Two motor leads pass through a slot in the wall of a robot's turret. This part closes the slot round them and stops them from sliding.

The slot is milled, 40 × 17 mm with 6 mm corner radii, through a wall 11 mm thick. Taking the slot's centre as datum, the 10 mm power lead runs at 8 mm to one side along the length and the 6 mm encoder lead at 8 mm to the other, both on the centre line. Their plugs, up to 13 × 18 mm, are already fitted and must pass the open slot first, so the part goes on afterwards. It must come out again by hand when the motor is changed.

The leads don't move in service, but oil mist and coolant reach the outside. Nothing may stand out of the wall. 300 a year.

With the plugs already on, the leads can't be threaded through closed holes. I make the part a rubber plug with two holes, each opened to the same long edge by a 0.4 mm slit, so that the leads are pushed in from the side.

The outline is 41 × 18 mm with 6.5 mm corners, half a millimetre over the slot on every side. Pressed in, it holds without screws, and the squeeze closes the slits and grips the leads. The holes equal the leads, 10 and 6 mm, 16 mm apart. At least 4 mm of rubber remains between a hole and the edge.

Nitrile rubber withstands oil and coolant. At 6 mm thick it lies wholly inside the 11 mm wall. The shape is the same through its thickness, so it is cut from sheet and needs no mould.

The part in FreeCAD (millimetres):

```python
"""J2 lead clamp."""

import math
import FreeCAD as App
import Part
from FreeCAD import Vector


def oblong(u0, u1, v0, v1, r, thick):
    block = Part.makeBox(u1 - u0, v1 - v0, thick, Vector(u0, v0, 0))
    corners = [e for e in block.Edges if e.BoundBox.ZLength > thick / 2]
    return block.makeFillet(r, corners)


WAY_R = 6
J2_SLOT_SIZE = (-20, 20, -8.5, 8.5)


def j2_slot(thick, more=0):
    return oblong(*(edge + more / 2 * math.copysign(1, edge) for edge in J2_SLOT_SIZE), WAY_R + more / 2, thick)


CLAMP_THICK = 6
SEAT_SQUEEZE = 1  # across a clamp whose seat is machined
CLAMP_SLIT = 0.4  # the finished leads are pushed in from the edge
J2_LANES = {-8: 10, 8: 6}


def clamp_blank(outer, lanes, thick):
    """Each (place, diameter) has a slit to the nearer edge along Y."""
    blank = outer
    length = outer.BoundBox.YLength
    for (u, v), d in lanes:
        hole = Part.makeCylinder(d / 2, thick, Vector(u, v, 0))
        # the cylinder's seam goes into the slit
        hole.rotate(Vector(u, v, 0), Vector(0, 0, 1), -90 if v < 0 else 90)
        slit = Part.makeBox(CLAMP_SLIT, length, thick, Vector(u - CLAMP_SLIT / 2, v - length if v < 0 else v, 0))
        blank = blank.cut(hole).cut(slit)
    return blank.removeSplitter()


def j2_clamp_blank(thick):
    return clamp_blank(j2_slot(thick, SEAT_SQUEEZE), [((lane, 0), d) for lane, d in J2_LANES.items()], thick)


result = j2_clamp_blank(CLAMP_THICK)
Part.show(result)
```
